The hub joins a centrifuge's motor shaft to rotors that users swap by hand. Heights are from the plane on which a rotor sits. The hub surrounds a knurled brass core, 9.2 mm in diameter, from -8 to 3.5; the 3.17 mm shaft ends flush with the core's top, and an M3 set screw enters at -4.8. A rotor's bore is 17.2 mm wide at height 0, narrows at 20° to the axis to 15.0, and ends at 4.5. Below it hangs a 17.5 mm square socket whose sides come to points at -6.3, sloping at 30°. Torque is 0.03 Nm at 7,000 rpm. The rotor must stay down while spinning and come off with two fingers. Spilt liquid should drip clear of a fixed neck, 5.2 mm in radius, that ends at -9.3. Output is 20,000 a year.

Fingers have to release the rotor, so the hub needs springs, and acetal lets me mould them in. It is injection moulded over the brass core, then drilled and tapped through both for the set screw.

A matching 20° cone centres the rotor. Four dogs, the corners of a 17.2 mm square, take the torque. Their tops are gabled at 33°, so the socket's points slide off them and turn into line.

Two clips, 5.4 mm wide and about 1.5 mm thick, stand in gaps of the sleeve. Their hooks project 1 mm and bend 0.85 mm as the bore passes, a strain of about 1.7%. The undersides slope at 25° and keep pressing the rotor down; spinning pushes them outward, which tightens them. A 2 mm cap rests on the shaft's end and stops the pinched clips. The lower edge is a lip at 6.5 to 7.2 mm radius, outside the neck, where liquid drips off.

The model, in FreeCAD:

```python
"""Hub."""

import FreeCAD as App
import Part
from FreeCAD import Vector
from math import hypot, radians, tan

DRAFT = 1
GAP = 0.3
BORE_D = 15
SQUARE = 17.5
CONE_D, CONE_ANGLE, BORE_L = SQUARE - GAP, 20, 4.5  # the cone on which a rotor sits
RAMP_ANGLE = 30
CLIP_ROOT = -6.5
CLIP_TOP = 9.5
CLIP_W = 5.4
CLIP_T = 1.5
HOOK, HOOK_ANGLE, HOOK_PRELOAD = 1, 25, 0.3  # a seated rotor keeps each clip bent by the preload
HUB_R = (BORE_D - GAP) / 2
HUB_FOOT = -8.6
HUB_TOP = 5.5
DOG_W = 6
DOG_H = 3
SET_SCREW_Z = -4.8
HOOK_Z = BORE_L - (GAP / 2 + HOOK_PRELOAD) * tan(radians(HOOK_ANGLE))
CORE_D = 9.2
CORE_L = 11.5
CORE_Z = -8
CORE_CHAMFER = 0.3
ORIGIN, Z_AXIS = Vector(0, 0, 0), Vector(0, 0, 1)


def slope(angle):
    return tan(radians(angle))


def profile(*corners):
    """A face in the XZ plane through corners (u, v)."""
    points = [Vector(u, 0, v) for u, v in corners]
    return Part.Face(Part.makePolygon(points + points[:1]))


def both_sides(*corners):
    """The corners of a right half, followed by their mirror images."""
    return [*corners, *[(-u, v) for u, v in reversed(corners)]]


def turned(*corners):
    """A profile revolved about the z axis."""
    return profile(*corners).revolve(ORIGIN, Z_AXIS, 360)


def prism(corners, reach, turn=0):
    """A profile extruded by reach to both sides, then turned about the z axis."""
    face = profile(*corners).translated(Vector(0, -reach, 0))
    return face.extrude(Vector(0, 2 * reach, 0)).rotated(ORIGIN, Z_AXIS, turn)


def cone_z(r):
    """Height at which the seat's cone has narrowed to this radius."""
    return (CONE_D / 2 - r) / slope(CONE_ANGLE)


def gap_outline(z, inset):
    """Outline of a clip's gap at height z, with all its sides moved inward by inset."""
    flare = (5.6 - 2.4) / (10 - 2)
    x0, x1 = 2 + inset, 10 - inset
    y0, y1 = [2.4 + (x - 2) * flare - inset * hypot(1, flare) for x in (x0, x1)]
    points = [Vector(x0, -y0, z), Vector(x1, -y1, z), Vector(x1, y1, z), Vector(x0, y0, z)]
    return Part.makePolygon(points + points[:1])


def hub_blank():
    """The cone centres and carries a rotor, four dogs drive it, and the clips' sloping hooks press it down, harder as they spin."""
    r, core_r, core_top, nose = HUB_R, CORE_D / 2, CORE_Z + CORE_L, HOOK_Z + HOOK * slope(HOOK_ANGLE)
    cap = [(0, HUB_TOP), (0, core_top), (core_r - CORE_CHAMFER, core_top), (core_r, core_top - CORE_CHAMFER)]
    drip_edge = [(core_r, CORE_Z), (r - 1.2, CORE_Z), (r - 0.9, HUB_FOOT), (r - 0.15, HUB_FOOT)]
    gable = [(0, -GAP), *both_sides((DOG_W / 2, -GAP - DOG_W / 2 * slope(RAMP_ANGLE + 3)), (DOG_W / 2, -DOG_H))]

    # the dogs are the corners of a square
    side = SQUARE - GAP
    square = Part.makeBox(side, side, DOG_H, Vector(-side / 2, -side / 2, -DOG_H))
    square = square.makeFillet(2, [e for e in square.Edges if abs(e.CenterOfMass.z + DOG_H / 2) < 0.01])
    square = square.cut(Part.makeCylinder(r, DOG_H, Vector(0, 0, -DOG_H)))
    dogs = prism(gable, SQUARE, 45).fuse(prism(gable, SQUARE, -45)).common(square)

    hub = turned(*drip_edge, (r, -DOG_H), (CONE_D / 2, -DOG_H), (CONE_D / 2, 0), (r - 0.7, cone_z(r - 0.7)),
                 (r - 1, HUB_TOP), *cap)
    hub = hub.fuse(dogs).removeSplitter()

    # Two clips stand in gaps of the sleeve
    inset = (CLIP_TOP - CLIP_ROOT) * slope(0.6)
    gap = Part.makeLoft([gap_outline(CLIP_TOP, 0), gap_outline(CLIP_ROOT, inset)], True, True)
    hub = hub.cut(gap).cut(gap.rotated(ORIGIN, Z_AXIS, 180))

    clips = turned((0, CLIP_ROOT), (r - 0.12, CLIP_ROOT), (r, HOOK_Z), (r + HOOK, nose), (r + HOOK, nose + 0.3),
                   (r, nose + 2.3), (r - 0.1, CLIP_TOP), (0, CLIP_TOP))
    clips = clips.makeFillet(0.5, [e for e in clips.Edges
                                   if type(e.Curve) is Part.Circle and abs(e.CenterOfMass.z - CLIP_TOP) < 0.01])
    clip_top_w = CLIP_W - 2 * (CLIP_TOP - CLIP_ROOT) * slope(DRAFT)
    clips = clips.common(prism(both_sides((CLIP_W / 2, CLIP_ROOT), (clip_top_w / 2, CLIP_TOP)), 10, 90))
    clips = clips.cut(prism(both_sides((r - CLIP_T - 0.35, CLIP_ROOT), (r - CLIP_T + 0.1, CLIP_TOP)), CLIP_W))
    hub = hub.fuse(clips).removeSplitter()

    # The cap closes the core's bore and stops the pinched clips
    return hub.fuse(turned((core_r - 0.05, HUB_TOP), *cap)).removeSplitter()


def set_screw_hole():
    """M3, tapped through hub and core together."""
    return Part.makeCylinder(1.5, CONE_D / 2, Vector(0, 0, SET_SCREW_Z), Vector(0, -1, 0))


result = hub_blank().cut(set_screw_hole())
Part.show(result)
```
